Two of these arms turn with a rotor inside a duct at 280 rpm, fly out, and brush and vacuum the wall. The duct's radius is 125 to 155 mm.

Each arm swings on a hollow post, 19 mm outside, parallel to the duct and 66 mm from its axis. The post offers 27 mm between shoulder and clip, and has a window 20 mm long for the air. At rest the arm folds back to 128° from the radius and must lie within a radius of 105 mm.

It carries a soft hose as nozzle (bore 14, outside 17, length 30), and behind that a brush block of 28 x 8 x 14 mm with 36 mm bristles, held by two 2.9 x 19 mm tapping screws 10 mm apart. Under their heads lies a steel weight, 5 mm thick and of 15 g, which clamps the brush and helps to fling the arm out. A folding spring needs something to push on 22 mm from the post's axis. Outward swing ends on a 12 mm rubber buffer, almost opposite the arm, 26 mm from that axis and 12.5 to 20.5 mm ahead of the arm's middle. Impact is 0.04 J. Twenty a year.

The arm is itself the suction pipe, which saves a hose at a moving joint. A curved duct with an eye, a heel and a spigot is a job for sintered PA12; the loose powder leaves by the mouth and the eye.

The duct is 20 x 8 mm inside, as long as the post's window. Its 160 mm² roughly matches the nozzle's 154, so the air keeps its speed and carries the dust. Walls are 1.6 mm. It runs straight for 66 mm and then bends 25° forward, so that the nozzle leads and the brush follows. Folded, the bristles come to a radius of about 100 mm.

The eye is 26.6 mm long with a 19.4 mm bore, loose enough to swing in dust. The hose is stretched over a 14.5 mm spigot with a small barb, whose 11.6 mm bore is the narrowest place. A 4 mm peg takes the spring, and a heel 7 mm wide reaches forward to the buffer. The brush's screws cut their own threads in a block beside the duct. Weight and brush take 13 of a screw's 19 mm, so 6 mm enter the block. Under a plain duct it would be only 4.8 mm thick there, and the points would stand 1.2 mm in the air, where fibres can catch. So the duct's floor rises over the screws, with a ramp on either side, and makes the block 7.2 mm thick. The screws' holes are blind, 6.2 mm deep, and at least 0.7 mm of wall parts them from the air. The duct keeps about 130 mm² there, still more than the spigot's 106.

The part in FreeCAD (millimetres):

```python
"""Brush arm. A suction tube along +y that leads toward +z, and ends in a barbed spigot for its nozzle; its brush trails the nozzle, and skirts it."""

import FreeCAD as App
import Part
from FreeCAD import Vector
from math import cos, radians, sin, tan

PILOT = {2.2: 1.7, 2.9: 2.3}
SLIP = 0.2  # a side, between printed pieces
LEAD_IN = 0.4
CARRIER_BACK_X = -150
POST_D = 19
SWEEP_X, SWEEP_EYE, SWEEP_DUCT, SWEEP_WALL = -171, (24, 26.6), (20, 8), 1.6
SWEEP_KNEE, SWEEP_BEND, SPIGOT_Y, SPIGOT_D, SPIGOT_BORE, SPIGOT_BARB = 66, 25, (13, 21), 14.5, 11.6, 0.3
NOZZLE = (17, 14, 30)  # a soft hose, which its spigot stretches: outside, bore, length
HEEL_ANGLE = 166
HEEL_W = 7
STOP_R = 26
BRUSH_BLOCK = (28, 8, 14)
BRUSH_AT = (9, -14)
BRUSH_SCREW_PITCH = 10
BRUSH_PILOT_L, BRUSH_PILOT_END_T = 6.2, 1  # 6 of each screw enter the arm; the duct's floor closes their holes
SPRING_PEG_R, SPRING_PEG_D = 22, 4

X, Y, Z = Vector(1, 0, 0), Vector(0, 1, 0), Vector(0, 0, 1)


def polar(r, angle, centre=(0, 0)):
    return centre[0] + r * cos(radians(angle)), centre[1] + r * sin(radians(angle))


def pad(a, b, *points):
    """A prism along x, from its (y, z) outline."""
    corners = [Vector(a, y, z) for y, z in points]
    return Part.Face(Part.makePolygon(corners + corners[:1])).extrude(X * (b - a))


def rect(y, a0, a1, b0, b1):
    """A rectangular wire across y."""
    corners = [Vector(a0, y, b0), Vector(a1, y, b0), Vector(a1, y, b1), Vector(a0, y, b1)]
    return Part.makePolygon(corners + corners[:1])


def turned(*stations):
    """A solid of revolution about y, from its (y, diameter) stations."""
    points = [Vector(0, stations[0][0], 0)]
    points += [Vector(d / 2, y, 0) for y, d in stations]
    points += [Vector(0, stations[-1][0], 0), points[0]]
    return Part.Face(Part.makePolygon(points)).revolve(Vector(0, 0, 0), Y, 360)


def bent_strip(half_width, length, thickness, radius):
    """A strip along the arm's path, bent to an inside radius."""
    middle_r = radius + thickness / 2
    bend_y = SWEEP_KNEE - middle_r * tan(radians(SWEEP_BEND / 2))
    end = polar(length, SWEEP_BEND, (SWEEP_KNEE, 0))

    def on_bend(r, angle):
        return Vector(-half_width, *polar(r, angle - 90, (bend_y, middle_r)))

    low_start = Vector(-half_width, 0, -thickness / 2)
    high_start = Vector(-half_width, 0, thickness / 2)
    low_end = Vector(-half_width, *polar(thickness / 2, SWEEP_BEND - 90, end))
    high_end = Vector(-half_width, *polar(thickness / 2, SWEEP_BEND + 90, end))
    low, high = [[on_bend(r, a) for a in (0, SWEEP_BEND / 2, SWEEP_BEND)] for r in (radius + thickness, radius)]
    wire = Part.Wire([
        Part.LineSegment(low_start, low[0]).toShape(),
        Part.Arc(*low).toShape(),
        Part.LineSegment(low[2], low_end).toShape(),
        Part.LineSegment(low_end, high_end).toShape(),
        Part.LineSegment(high_end, high[2]).toShape(),
        Part.Arc(high[2], high[1], high[0]).toShape(),
        Part.LineSegment(high[0], high_start).toShape(),
        Part.LineSegment(high_start, low_start).toShape(),
    ])
    return Part.Face(wire).extrude(X * (2 * half_width))


SWEEP_HALF = SWEEP_DUCT[1] / 2 + SWEEP_WALL
SWEEP_HEAD = App.Placement(Vector(0, SWEEP_KNEE, 0), App.Rotation(X, SWEEP_BEND))
BRUSH_SCREWS = [(side * BRUSH_SCREW_PITCH / 2, BRUSH_AT[0]) for side in (-1, 1)]


def on_head(shape):
    return shape.transformed(SWEEP_HEAD.toMatrix())


(width, height), (eye_d, eye_l), (root, tip), knee_r, taper_l = SWEEP_DUCT, SWEEP_EYE, SPIGOT_Y, 15, 8
half, bore = width / 2 + SWEEP_WALL, SPIGOT_BORE
heel, face = polar(STOP_R, HEEL_ANGLE), BRUSH_AT[1] + BRUSH_BLOCK[1] / 2
duct_floor = face + BRUSH_PILOT_L + BRUSH_PILOT_END_T  # where it rises over the brush's screws

tube = bent_strip(half, root - taper_l, 2 * SWEEP_HALF, knee_r)
eye = Part.makeCylinder(eye_d / 2, eye_l, Vector(-eye_l / 2, 0, 0), X)

# the heel's lever, drawn along y and turned to its angle
w = HEEL_W / 2
lever = Part.Face(Part.Wire([
    Part.LineSegment(Vector(3, 0, -w), Vector(3, STOP_R, -w)).toShape(),
    Part.Arc(Vector(3, STOP_R, -w), Vector(3, STOP_R + w, 0), Vector(3, STOP_R, w)).toShape(),
    Part.LineSegment(Vector(3, STOP_R, w), Vector(3, 0, w)).toShape(),
    Part.LineSegment(Vector(3, 0, w), Vector(3, 0, -w)).toShape(),
])).extrude(X * (half - 3))
lever = lever.rotated(Vector(0, 0, 0), X, HEEL_ANGLE)
heel_pin = Part.makeCylinder(HEEL_W / 2, CARRIER_BACK_X - 2 - SWEEP_X - half, Vector(half, *heel), X)
spring_peg = Part.makeCylinder(SPRING_PEG_D / 2, eye_l / 2 + 3 - half, Vector(half, SPRING_PEG_R, 0), X)

block_y = BRUSH_AT[0] - BRUSH_BLOCK[2] / 2
block = on_head(Part.makeBox(2 * half, root - block_y, -face, Vector(-half, block_y, face)))
taper = on_head(pad(-half, half, (root - taper_l, -SWEEP_HALF), (root, -NOZZLE[0] / 2), (root, NOZZLE[0] / 2), (root - taper_l, SWEEP_HALF)))
spigot = on_head(turned((root, SPIGOT_D), (tip - 4, SPIGOT_D), (tip - 3.5, SPIGOT_D + 2 * SPIGOT_BARB), (tip, NOZZLE[1] - LEAD_IN)))
arm = tube.multiFuse([eye, lever, spring_peg, block, taper, spigot]).removeSplitter()

duct = bent_strip(width / 2, root - taper_l, height, knee_r + SWEEP_WALL)
duct_end = on_head(Part.makeLoft([
    rect(root - taper_l, -width / 2, width / 2, -height / 2, height / 2),
    rect(root - 1.5, -bore / 2 - 1, bore / 2 + 1, -bore / 2 - 0.2, bore / 2 + 0.2),
], True, True))
arm = arm.cut(duct).cut(duct_end)

raised_floor = on_head(pad(1 - half, half - 1, (4, -7), (root - 1, -7), (root - 1, duct_floor), (7, duct_floor), (4, duct_floor - 1.4)))
arm = arm.fuse(raised_floor).removeSplitter()

arm = arm.cut(on_head(turned((root - 5.2, bore - 6.4), (root - 2, bore), (tip, bore))))  # the spigot's bore, and a ramp from it to the raised floor

# the post's seat, with a lead-in at the mouth
seat_r = POST_D / 2 + SLIP
arm = arm.cut(Part.makeCylinder(seat_r, eye_l, Vector(-eye_l / 2, 0, 0), X))
arm = arm.cut(Part.makeCone(seat_r + LEAD_IN, seat_r, LEAD_IN, Vector(eye_l / 2, 0, 0), -X))

for x, y in BRUSH_SCREWS:
    arm = arm.cut(on_head(Part.makeCylinder(PILOT[2.9] / 2, BRUSH_PILOT_L, Vector(x, y, face), Z)))

result = arm.removeSplitter().fuse(heel_pin)
Part.show(result)
```
